Please design the tray that keeps two sealed lead batteries in place in a field robot. Each is 165 × 197 mm in plan, 170 mm high and weighs 14.5 kg. They stand side by side, 330 × 197 mm together.

From the tray's middle, it rests on two steel cross tubes, 25 mm wide, centred 70 mm ahead and 70 mm behind. Rails on the left and right leave 405 mm between them. Foam strips 18 mm high, squeezed to 2 mm, go between batteries and tray on all sides, centred 15 mm above the tray's underside.

A separate bar holds the batteries down, so the tray only has to locate them. Skidding turns push them sideways with 0.7 g. 20 a year.

Adding 2 mm of foam all round gives an inside of 334 × 201 mm. Sideways the batteries push with 29 × 9.81 × 0.7 = 199 N, about 14 mm above the floor. That is 2.8 N m on the shorter wall, 197 mm long, and 2 mm of S235 sees only 21 MPa.

At 20 a year a drawn tray is out of the question. I cut a cross by laser and fold up its four sides with a 2 mm inside radius. The corners stay open, which saves welding them. The walls are 25 mm high over all, just enough to back the foam, whose top edge lies at 24 mm.

Two windows of 110 × 90 mm, one under each battery, lie between the cross tubes and save 0.3 kg. The floor stays whole where it rests on the tubes and is welded to them.

The model, in FreeCAD:

```python
"""Battery tray."""

import math

import FreeCAD as App
import Part
from FreeCAD import Vector

GASKET_GAP = 2
BRACKET_T = 2
BATTERY_W = 165
BATTERY_L = 197
BATTERY_PLAY = GASKET_GAP
TRAY_W, TRAY_L, TRAY_H = 2 * (BATTERY_W + BATTERY_PLAY), BATTERY_L + 2 * BATTERY_PLAY, 25  # width and length inside, height over all
TRAY_WINDOW, TRAY_WINDOW_R = (110, 90), 12


def pad(w, l, r, h, x=0, y=0):
    box = Part.makeBox(w, l, h, Vector(x - w / 2, y - l / 2, 0))
    upright = [e for e in box.Edges if e.BoundBox.ZLength > h / 2]
    return box.makeFillet(r, upright)


def folded_line(c, z, r, high):
    """One side (x, z) of the bent sheet, with bends of radius r about (-c, z) and (c, z)."""
    k = r * math.sqrt(0.5)
    left_top, left = Vector(-c - r, 0, high), Vector(-c - r, 0, z)
    low_left, low_right = Vector(-c, 0, z - r), Vector(c, 0, z - r)
    right, right_top = Vector(c + r, 0, z), Vector(c + r, 0, high)
    return [
        Part.LineSegment(left_top, left).toShape(),
        Part.Arc(left, Vector(-c - k, 0, z - k), low_left).toShape(),
        Part.LineSegment(low_left, low_right).toShape(),
        Part.Arc(low_right, Vector(c + k, 0, z - k), right).toShape(),
        Part.LineSegment(right, right_top).toShape(),
    ]


def channel_section(inside, high, t, r):
    """The section (x, z) of a channel of bent sheet, with the inside radius r."""
    x = inside / 2
    outer = folded_line(x - r, r + t, r + t, high)
    inner = folded_line(x - r, r + t, r, high)
    right_end = Part.LineSegment(Vector(x + t, 0, high), Vector(x, 0, high)).toShape()
    left_end = Part.LineSegment(Vector(-x, 0, high), Vector(-x - t, 0, high)).toShape()
    return Part.Face(Part.Wire(outer + [right_end] + inner[::-1] + [left_end]))


def channel(inside, high, t, r, length):
    section = channel_section(inside, high, t, r)
    section.translate(Vector(0, -length / 2, 0))
    return section.extrude(Vector(0, length, 0))


along = channel(TRAY_W, TRAY_H, BRACKET_T, BRACKET_T, TRAY_L - 2 * BRACKET_T)
across = channel(TRAY_L, TRAY_H, BRACKET_T, BRACKET_T, TRAY_W - 2 * BRACKET_T)
across.rotate(Vector(0, 0, 0), Vector(0, 0, 1), 90)
part = along.fuse(across).removeSplitter()
for s in (-1, 1):
    part = part.cut(pad(*TRAY_WINDOW, TRAY_WINDOW_R, BRACKET_T, x=s * TRAY_W / 4))

result = part
Part.show(result)
```
